A finger's drive in a robot hand has a 17-tooth pinion on a gearmotor and a 34-tooth wheel on a spindle, both of module 0.5, but the printed nylon pockets that hold motor and spindle can be a quarter of a millimetre out. This part must keep the two axes at their right distance, using the motor's round boss, 3.98 mm across and 0.7 mm high, and the spindle's 3.96 mm journal. It has 1.2 mm of room between the motor's face and the gears, sees up to 58 N between the axes when the motor stalls, and is needed twenty times a year.

The right distance is 0.5 × (17 + 34) / 2 = 12.75 mm. An error of 0.25 mm would be half a tooth's addendum, so the nylon can't be trusted with it. A small metal link with two holes can, and the pockets then only have to hold the drive loosely.

Thickness comes from the gap: 1 mm of plate leaves 0.2 mm to the turning gears and covers the whole boss. At stall, 58 N on the boss's 4 by 0.7 mm is about 21 MPa, which 304 stainless carries easily.

The outline is a slot shape 8 mm wide and 20.75 mm long, with 2 mm of metal round each hole. The laser cuts that outline. It isn't accurate enough for the holes, so both are drilled and reamed to 4 mm in a jig, which fixes their distance for every plate. Tumbling removes the burrs.

CAD program (CadQuery, mm):

```python
"""Gear plate. It holds the spur pair's centres, whatever the printed pockets do."""

import cadquery as cq

FINE_MODULE = 0.5
FINE_WHEEL = 34
FINE_PINION = 17
FINE_CENTRES = FINE_MODULE * (FINE_WHEEL + FINE_PINION) / 2
GEAR_PLATE_W, GEAR_PLATE_T, JOURNAL = 8, 1, 4  # its two reamed holes take the gearmotor's boss and the spindle

result = (
    cq.Workplane("XY")
    .center(FINE_CENTRES / 2, 0)
    .slot2D(FINE_CENTRES + GEAR_PLATE_W, GEAR_PLATE_W)
    .pushPoints([(-FINE_CENTRES / 2, 0), (FINE_CENTRES / 2, 0)])
    .circle(JOURNAL / 2)
    .extrude(GEAR_PLATE_T)
)
```
